Four circuit breakers and a copper bus bar must be fixed to a bare aluminium tray without touching it. This piece goes between.

Datum: middle of their place on the tray; x across, y rearward.
- Tray: flat for x = ±145, front edge at y = -39, 4.5 mm holes at (±134, -28) and (±134, 6). M4 screws from below enter 9 mm.
- Breakers: centres at x = -86, -22, 42 and 106, y = -16, each 38 mm long in y. Their fixing ears are 16 mm to either side; M4 screws enter 9 mm.
- Bar: 16 mm wide, x = -144 to 116, along y = 24. M4 screws at x = -74 and 106 enter 10 mm and are live.
- Up to 31 V. The breakers run warm, and their cables tug.
- Motor controllers begin at y = 74.
- 40 a year.

The plate has to insulate, hold threads and stay flat beside warm breakers. Phenolic laminate does all three; a softer plastic would creep under the screws and let them loosen.

The thickness follows from the screws. The live ones enter 10 mm, so 12 mm keeps their tips 2 mm off the tray, which is ample for 31 V. The breakers' screws stop 3 mm short of it. Every M4 thread has at least 9 mm of hold, more than two diameters.

The plate is 288 x 72 mm. That reaches the end of the bar at x = -144, carries the breakers over their full length, and fits between the tray's bends with 1 mm to spare at each side.

It is a plain block, sawn from sheet. All fourteen holes are drilled and tapped right through, which is simpler than blind threads in laminate and leaves no dust at the bottom.

The part in build123d (millimetres):

```python
"""Insulating plate."""

from build123d import *

CHANNEL_X = (96, 32, -32, -96)
POLE = 10
INSULATOR, INSULATOR_Y = (288, 72, 12), -229
INSULATOR_FEET = [(x, y) for x in (-134, 134) for y in (-28, 6)]
BREAKER_Y = -245
BREAKER_EAR = 16
MINUS_BAR_Y = -205
MINUS_BAR_FEET = (-74, 106)
UP = (Align.CENTER, Align.CENTER, Align.MIN)
BREAKER_SCREWS = [(x + POLE + s * BREAKER_EAR, BREAKER_Y - INSULATOR_Y) for x in CHANNEL_X for s in (1, -1)]
INSULATOR_HOLES = INSULATOR_FEET + BREAKER_SCREWS + [(x, MINUS_BAR_Y - INSULATOR_Y) for x in MINUS_BAR_FEET]

with BuildPart() as plate:
    Box(*INSULATOR, align=UP)
    with Locations(*INSULATOR_HOLES):
        Hole(4 / 2)

result = plate.part
```
